- Output shaft of a robot's wheel gearbox, carrying an overhung wheel. Two a year.
- Datum: the gearbox's mounting face, distances outward.
- Roller bearings, 25 mm bore, 15 mm wide: from -3 to 12 and from 44 to 59. Their inner rings are pressed on.
- Gear, 30 mm bore: 27 to 43, pressed on and keyed.
- Loose spacer, 25 mm bore: 59 to 72; the seal runs on it.
- Wheel hub, glass-filled nylon, 25 mm bore, 8 x 7 mm keyway: 72 to 132. It slides on by hand and is held by a washer and one central M8 screw.
- Torque 21 N m, 45 N m peak, both directions, at 323 rpm.
- Landing load: 5 kN across the wheel's middle, at 104.

The landing load bends the shaft most at the outer bearing: 5 kN x 52.5 mm = 262 N m. On 25 mm diameter that is 171 MPa, comfortable for 42CrMo4.

Diameters step down from a 33 mm collar, which separates gear and inner bearing. The gear seat is ground to 30.03 mm and the bearing seats to 25.02 mm, for press fits. Beyond the outer bearing the shaft drops to 24.97 mm, so bearing, spacer and wheel all pass over it.

The nylon hub sets the wheel key's length. At 45 mm long, peak torque presses about 29 MPa on it. The gear's key is 14 mm long.

The shaft stops 0.2 mm short of the hub's face, so the end washer squeezes the hub before it touches steel. The M8 thread is 20 mm deep. It is turned from both ends, keyseated, then ground at the seats.

The part in OpenSCAD (millimetres):

```openscad
// Axle.

$fn = 96;

eps = 0.01;

EDGE = 0.5;
SLIP = 0.03;
ROLLER_SEAT = 0.02;
GEAR_PRESS = 0.03;
PLATE_Y = 313;
WHEEL_Y = 417;
RIM_HUB = [-32, 28];
SECOND_Z = [27, 43];
GEAR_LID_T = 12;
CAVITY_TOP = 44;
OUT_BEARING = [25, 52, 15];
OUT_SEAT_D = 30;
COLLAR_D = 33;
HUB_NIP = 0.2;
HUB_FROM = WHEEL_Y - PLATE_Y + RIM_HUB[0];
HUB_TO = WHEEL_Y - PLATE_Y + RIM_HUB[1];
// DIN 6885: width, height, depth in the shaft, length
GEAR_KEY = [8, 7, 4, 14];
WHEEL_KEY = [8, 7, 4, 45];
AXLE_TAP = 20;
AXLE_TAP_R = 4;
END_CHAMFER = 1;

SECOND_MID = (SECOND_Z[0] + SECOND_Z[1]) / 2;
HUB_MID = (HUB_FROM + HUB_TO) / 2;
AXLE_END = HUB_TO - HUB_NIP;

// A keyseat on the +x side of a shaft, open outwards from the seat's floor.
module key_slot(key, shaft_d, middle) {
    width = key[0];
    depth = key[2];
    length = key[3];
    translate([shaft_d / 2 - depth, 0, middle])
        rotate([0, 90, 0])
            linear_extrude(OUT_SEAT_D)
                hull()
                    for (side = [-1, 1])
                        translate([side * (length - width) / 2, 0])
                            circle(d = width);
}

module axle_blank() {
    journal = (OUT_BEARING[0] + ROLLER_SEAT) / 2;
    seat = (OUT_SEAT_D + GEAR_PRESS) / 2;
    stub = (OUT_BEARING[0] - SLIP) / 2;
    z0 = GEAR_LID_T - OUT_BEARING[2];
    z1 = CAVITY_TOP + OUT_BEARING[2];
    rotate_extrude()
        polygon([
            [0, z0],
            [journal - EDGE, z0],
            [journal, z0 + EDGE],
            [journal, GEAR_LID_T],
            [COLLAR_D / 2, GEAR_LID_T],
            [COLLAR_D / 2, SECOND_Z[0]],
            [seat, SECOND_Z[0]],
            [seat, CAVITY_TOP - EDGE],
            [seat - EDGE, CAVITY_TOP],
            [journal, CAVITY_TOP],
            [journal, z1],
            [stub, z1],
            [stub, AXLE_END - END_CHAMFER],
            [stub - END_CHAMFER, AXLE_END],
            [0, AXLE_END]
        ]);
}

difference() {
    axle_blank();
    key_slot(GEAR_KEY, OUT_SEAT_D, SECOND_MID);
    key_slot(WHEEL_KEY, OUT_BEARING[0], HUB_MID);
    translate([0, 0, AXLE_END - AXLE_TAP])
        cylinder(r = AXLE_TAP_R, h = AXLE_TAP + eps);
}
```
